To keep an aluminium piston from rubbing on its honed, anodised 10 mm bore, a guide ring has to sit in a piston groove 8.2 mm across its floor and 2 mm wide, between lands of 9.6 mm. Measured from the groove's front wall, it may use the whole 2 mm; it slides at up to 0.5 m/s in grease, at 0 to 60 °C, carries only a few newtons sideways, and must let air pass to the seal beside it. Fitting is by hand, over the land, for 10,000 pieces a year.

Acetal slides well on anodised aluminium and is springy enough to open over the land. At 10,000 a year a small injection mould pays.

The ring is 8.2 mm inside and 9.85 mm outside. It stands 0.125 mm above the lands and has 0.15 mm of total play in the bore. Warming by 40 °C adds only about 0.04 mm to its diameter, so it stays free.

A straight 1 mm gap lets it spring open from 8.2 to 9.6 mm. With a wall of 0.8 mm, that bends the material by little more than 1 per cent. The gap also lets air through to the seal.

A width of 1.8 mm leaves 0.2 mm in the groove, so the ring settles without binding.

The model, in CadQuery:

```python
"""Wear ring."""

import cadquery as cq

WEAR_GROOVE_D = 8.2
WEAR_RING_D, WEAR_RING_W, WEAR_RING_GAP = 9.85, 1.8, 1

ring = (
    cq.Workplane("XY")
    .circle(WEAR_RING_D / 2)
    .circle(WEAR_GROOVE_D / 2)
    .extrude(WEAR_RING_W)
)
gap = cq.Workplane("XY").box(
    WEAR_RING_D, WEAR_RING_GAP, WEAR_RING_W, centered=(False, True, False)
)

result = ring.cut(gap)
```
